This ring joins a robot's wrist to its force sensor. Depths count from the tool face toward the wrist; angles from +x.

- Wrist: 53.96 mm spigot, depth 42.1 to 48.8, stopping on a shoulder; six radial M3 threads at depth 45.6, from 30° every 60°. A rubber ring, 1.2 mm thick, covers depth 42.1 to 49.1, flush at 64 mm.
- Sensor disc: 56.9 mm, back face at 23. On a 47 mm circle: six M3 threads from 30° every 60°, a 3 mm dowel at 15°. Its beams at 60°, 180° and 300°, with gauges and wires below, must hang free out to 24.5 mm radius.
- Board: three M3 studs, 4 mm long, same circle, at 0°, 120° and 240°.
- Tool flange: 63 mm rim ending at depth 8, 56.5 mm skirt with an O-ring round it at depth 12 to 14; the rim must never touch.
- M8 × 0.5 socket, 10 mm collar: at 180°, depth 32.

Load: 21 N m twist, 6 N m bending. IP54. 4,000 a year.

Nearly every surface is concentric, so the ring is turned from 6061-T6; the ledge's notches, the socket's flat and the holes are milled.

The outside is 63 mm, in line with the tool flange. A 57 mm bore takes sensor and skirt and leaves a 3 mm wall. It ends at depth 8.3, so a 0.3 mm gap keeps the flange's rim from carrying load past the sensor.

A ledge 4 mm thick, with a 40 mm hole, supports the sensor's rim. It has the clearance holes for the sensor's screws, the threads for the board's studs and a tight hole for the dowel. Three 8 mm notches cut it away under the beams, so that they and their gauges hang free.

The wrist end is bored to 54 mm and stepped to 61.6 mm outside for the rubber ring. Its six countersunk screws share the twist: 21 / (0.027 × 6) = 130 N each.

A 13 mm high flat seats the socket's collar. The wall behind it is 2.5 mm, five turns of the fine thread.

CAD program (build123d, mm):

```python
"""Sensor housing. z = 0 is the tool face, and the wrist lies toward -z, so depths are negative here."""

import math
from dataclasses import dataclass, replace
from build123d import *

WRIST_2 = 85.35
WRIST_3 = 92.1
PIN_PRESS = 0.02  # a pressed dowel's hole is reamed so much under size
LEAD = 0.4  # lead-in chamfer
STOCK = 0.4
PITCH = {2: 0.4, 2.5: 0.45, 3: 0.5, 4: 0.7, 5: 0.8, 6: 1, 8: 0.5, 10: 1, 16: 1.5}  # from M8 on, the fine threads of panel sockets and the spindle nut
CLEAR = {2.5: 2.9, 3: 3.4, 4: 4.5, 5: 5.5, 6: 6.6}
BAND_WALL, BAND_GAP = 1.2, 0.3  # rubber flat ring
FLANK = 15
RIM_HEIGHT = 2.5
NECK_WALL = 4
SPIGOT, RADIAL_SCREWS = 27, 6  # radius of the screwed wrist connections


@dataclass(frozen=True)
class Seam:
    """A clamped connection: two V-rims, a pilot and a dowel under a split clamp."""
    name: str
    r: float
    band: float
    rim: float
    lip: float
    screw: float
    screw_at: float
    screw_length: float

    neck = property(lambda s: s.rim - RIM_HEIGHT)
    root = property(lambda s: s.lip + RIM_HEIGHT * math.tan(math.radians(FLANK)))
    bore = property(lambda s: s.neck - NECK_WALL)
    dowel = property(lambda s: s.neck - NECK_WALL / 2)
    head_seat = property(lambda s: s.screw + 1)


GEAR_WALL = 2.5
RIM_WALL = 2
WEB_RELIEF = 0.8
DIAPHRAGM = 0.3
BOSS_STEP = 0.2
FLEX_GAP = 0.5
WEAR_FLANGE = 0.5  # the wear ring's bright edge beside each turning seam
WEAR_WIDTH = 2
PRELOAD, REAR_ROOF = 0.6, 1.8  # room for the wave washer under the front bearing; the rear bearing's shoulder, under the carrier's deck
CARRIER = 4
BOARD = 1.6
STANDOFF = 14
STAR_LIFT = 0.6


@dataclass(frozen=True)
class Ring:
    """A ball bearing or lip seal; race is the outside of a bearing's inner ring."""
    bore: float
    outside: float
    width: float
    race: float = 0


FRONT_BEARING = Ring(15, 24, 5, 17.9)
REAR_BEARING = Ring(17, 26, 5, 19.9)
SHAFT_SEAL = Ring(14, 21, 3)


@dataclass(frozen=True)
class Gear:
    """A cup-type strain wave set, to the catalogue sizes of the CSG-2A pattern"""
    size: int
    length: float  # from the boss to the circular spline's far face
    ring: float  # circular spline
    ring_width: float
    ring_circle: float
    ring_holes: int
    ring_screw: float
    boss: float  # of the flexspline
    boss_width: float
    boss_bore: float
    boss_circle: float
    boss_holes: int
    boss_screw: tuple

    ring_angles = property(lambda g: [(k + 0.5) * 360 / g.ring_holes for k in range(g.ring_holes)])
    boss_angles = property(lambda g: [k * 360 / g.boss_holes for k in range(g.boss_holes)])


GEAR_14 = Gear(14, length=23.5, ring=50, ring_width=6, ring_circle=44, ring_holes=8, ring_screw=10, boss=23, boss_width=2.4, boss_bore=11, boss_circle=17, boss_holes=6, boss_screw=(4, 8))


@dataclass(frozen=True)
class Size:
    """One size of joint module. Everything from gear on is inside it"""
    name: str
    seam: Seam | None  # None: joined by radial screws
    r: float  # barrel
    band: float  # width of the flat rings
    face: float  # port axis to the output face
    port: float  # joint axis to the port face
    rim: float  # height of the sloping rim, on the axis
    slope: float
    top: float  # crown of the cap
    edge: float  # radius of the cap's shoulder
    gear: Gear
    race: float  # roller circle of the output bearing, radius
    rollers: float  # width of that bearing
    bolt: float
    bolts: float  # radius of the gear's screws
    hub_bolts: float  # radius of the output flange's screws
    stator: float
    stack: float
    rib_stock: float  # turned off the tips of the stator's ribs
    spring: tuple  # thickness and free height of the clutch spring
    post: float  # standoff between board and cap
    cap_screw: float
    gear_screw: float
    hub_screw: float

    gear_bore = property(lambda s: s.r - GEAR_WALL)
    rim_bore = property(lambda s: s.r - RIM_WALL)
    spline = property(lambda s: round(s.gear.size * 1.27, 1))  # pitch radius: the frame size is in tenths of an inch
    rotor = property(lambda s: 0.3 * s.stator)
    posts = property(lambda s: s.r - 7.5)
    lead = property(lambda s: s.stator / 2 - 3.5)
    channel = property(lambda s: s.r - 4.9)  # radius at which the wires pass the stator
    riser = property(lambda s: s.channel + 0.7)  # and the board
    z_face = property(lambda s: -s.face + WEAR_FLANGE)  # the housing's own face
    z_rollers = property(lambda s: -s.face + WEAR_WIDTH + 0.5)
    z_heads = property(lambda s: s.z_rollers + s.bolt)  # seat of the gear screws, sunk in the outer race
    z_race = property(lambda s: s.z_rollers + s.rollers)
    z_gland = property(lambda s: s.z_race - 2)
    z_cup = property(lambda s: s.z_race + FLEX_GAP + DIAPHRAGM + BOSS_STEP - s.gear.boss_width)
    z_ring = property(lambda s: s.z_cup + s.gear.length)
    z_web = property(lambda s: s.z_ring + WEB_RELIEF)
    z_cam = property(lambda s: s.z_ring - s.gear.ring_width - 0.5)
    z_preload = property(lambda s: s.z_web + SHAFT_SEAL.width + 0.6)
    z_front = property(lambda s: s.z_preload + PRELOAD)
    z_hub = property(lambda s: s.z_front + FRONT_BEARING.width)
    z_stack = property(lambda s: s.z_hub + 0.6)
    z_seat = property(lambda s: s.z_stack + s.stack + 5)
    z_deck = property(lambda s: s.z_seat + CARRIER)
    z_roof = property(lambda s: s.z_deck - REAR_ROOF)
    z_rear = property(lambda s: s.z_roof - REAR_BEARING.width)
    z_star = property(lambda s: s.z_deck + STAR_LIFT)
    z_board = property(lambda s: s.z_deck + STANDOFF)
    z_post = property(lambda s: s.z_board + BOARD + s.post)
    z_well = property(lambda s: s.z_post + (5 if s.seam else 1.6))


SMALL = Size("Small", None, r=32, band=7, face=43, port=WRIST_2 - 50, rim=28.5, slope=16, top=48, edge=11, gear=GEAR_14, race=20, rollers=8,
             bolt=2.5, bolts=27, hub_bolts=14, stator=50, stack=10, rib_stock=STOCK, spring=(0.2, 1.55), post=6, cap_screw=6, gear_screw=12, hub_screw=10)
TOOL = 63
TOOL_RIM = 8
SOCKET_DROP, SOCKET_FLAT, SOCKET_FLAT_WIDTH = 32, 29.5, 13
SENSOR_SEAM = SMALL.face + SMALL.band / 2 - WRIST_3
SENSOR = 57
SENSOR_RIM = 40
SENSOR_BOLTS = 47
LEDGE_NOTCH = 8
LEDGE_NOTCH_END = 26
SENSOR_SEAT = -23
SENSOR_LEDGE = -27
BEAMS, SENSOR_SCREWS, TOOL_POSTS = [60, 180, 300], [30, 90, 150, 210, 270, 330], [0, 120, 240]
RIM_DOWEL = (3, 8)
RIM_DOWEL_ANGLE = 15
DOWN = (Align.CENTER, Align.CENTER, Align.MAX)


class Round(float):
    """Marks a corner of an outline as filleted; a plain number there is a chamfer."""


def polar(r, angle):
    return r * math.cos(math.radians(angle)), r * math.sin(math.radians(angle))


def circle_of(r, angles):
    return [polar(r, a) for a in angles]


def outline(points, plane=Plane.XZ):
    """A closed sketch through (u, v) or (u, v, corner)."""
    with BuildSketch() as sketch:
        with BuildLine():
            Polyline(*[p[:2] for p in points], close=True)
        make_face()
        for u, v, corner in (p for p in points if len(p) == 3):
            vertex = sketch.vertices().sort_by_distance((u, v, 0))[0]
            (fillet if isinstance(corner, Round) else chamfer)(vertex, float(corner))
    face = sketch.face()
    return plane * (face if face.normal_at().Z > 0 else -face)


def facing(origin, normal, x_dir=(1, 0, 0)):
    return Plane(origin, x_dir=x_dir, z_dir=normal)


def above(z):
    return Plane.XY.offset(z)


def below(z):
    return facing((0, 0, z), (0, 0, -1))


@dataclass
class Holes:
    """A pattern of holes in a face. kind: drill, flat (flat-bottomed), ream, tap, or mouth (only the countersink)."""
    face: Plane
    spots: list
    d: float
    depth: float
    kind: str = "drill"
    through: bool = False
    sink: float = 0

    core = property(lambda h: round(h.d - PITCH[h.d], 2))
    core_depth = property(lambda h: h.depth + 2 * PITCH[h.d])
    places = property(lambda h: [h.face.location * Pos(*spot) for spot in h.spots])

    def far_mouths(self):
        """The chamfers at the other end of through holes."""
        back = facing(self.face.origin - self.face.z_dir * self.depth, -self.face.z_dir, self.face.x_dir)
        return replace(self, face=back, spots=[(x, -y) for x, y in self.spots], kind="mouth")


def drill(*patterns):
    """Cuts hole patterns into the part that is being built."""
    for h in patterns:
        with Locations(*h.places):
            if h.kind != "mouth":
                Cylinder(h.d / 2, h.depth, align=DOWN, mode=Mode.SUBTRACT)
            if h.kind == "tap" and not h.through:
                Cylinder(h.core / 2, h.core_depth, align=DOWN, mode=Mode.SUBTRACT)
            if h.sink:
                Cone(0, h.sink / 2, h.sink / 2, align=DOWN, mode=Mode.SUBTRACT)


def radial_faces(seam, r):
    """The faces through which the screws of a wrist connection enter; seam is its middle plane."""
    ways = [seam.x_dir.rotate(Axis((0, 0, 0), seam.z_dir), (k + 0.5) * 360 / RADIAL_SCREWS) for k in range(RADIAL_SCREWS)]
    return [facing(seam.origin + way * r, way, seam.z_dir) for way in ways]


def radial_clearances(seam):
    return [Holes(face, [(0, 0)], 3.2, 4.2, through=True, sink=5.8) for face in radial_faces(seam, SMALL.r - BAND_WALL)]


SOCKET = facing((-SOCKET_FLAT, 0, -SOCKET_DROP), (-1, 0, 0), (0, 1, 0))
SENSOR_HOUSING_HOLES = {"screws": Holes(below(SENSOR_LEDGE), circle_of(SENSOR_BOLTS / 2, SENSOR_SCREWS), CLEAR[3], SENSOR_SEAT - SENSOR_LEDGE, through=True),
                        "posts": Holes(below(SENSOR_LEDGE), circle_of(SENSOR_BOLTS / 2, TOOL_POSTS), 3, SENSOR_SEAT - SENSOR_LEDGE, "tap", True),
                        "dowel": Holes(below(SENSOR_LEDGE), [polar(SENSOR_BOLTS / 2, -RIM_DOWEL_ANGLE)], RIM_DOWEL[0] - PIN_PRESS, SENSOR_SEAT - SENSOR_LEDGE, "ream", True),
                        "socket": Holes(SOCKET, [(0, 0)], 8, 3, "tap", True)}


def sensor_housing_section():
    mouth, shoulder, top, rim = SENSOR_SEAM - SMALL.band / 2 + BAND_GAP, SENSOR_SEAM + SMALL.band / 2, -TOOL_RIM - 0.3, SMALL.r - BAND_WALL
    return outline([(SPIGOT, mouth, LEAD), (rim, mouth, 0.2), (rim, shoulder), (TOOL / 2, shoulder), (TOOL / 2, top, 0.2), (SENSOR / 2, top, LEAD), (SENSOR / 2, SENSOR_SEAT),
                    (SENSOR_RIM / 2, SENSOR_SEAT), (SENSOR_RIM / 2, SENSOR_LEDGE), (SPIGOT, SENSOR_LEDGE)])


with BuildPart() as housing:
    revolve(sensor_housing_section(), Axis.Z)
    with BuildSketch(SOCKET):
        Rectangle(TOOL, SOCKET_FLAT_WIDTH)
    extrude(amount=5, mode=Mode.SUBTRACT)
    with BuildSketch(above(SENSOR_LEDGE)):  # the ledge is cut away under the beams
        with PolarLocations(LEDGE_NOTCH_END - LEDGE_NOTCH, len(BEAMS), BEAMS[0]):
            SlotOverall(2 * LEDGE_NOTCH, LEDGE_NOTCH)
    extrude(amount=SENSOR_SEAT - SENSOR_LEDGE, mode=Mode.SUBTRACT)
    drill(*SENSOR_HOUSING_HOLES.values(), *radial_clearances(above(SENSOR_SEAM)))

result = housing.part
```
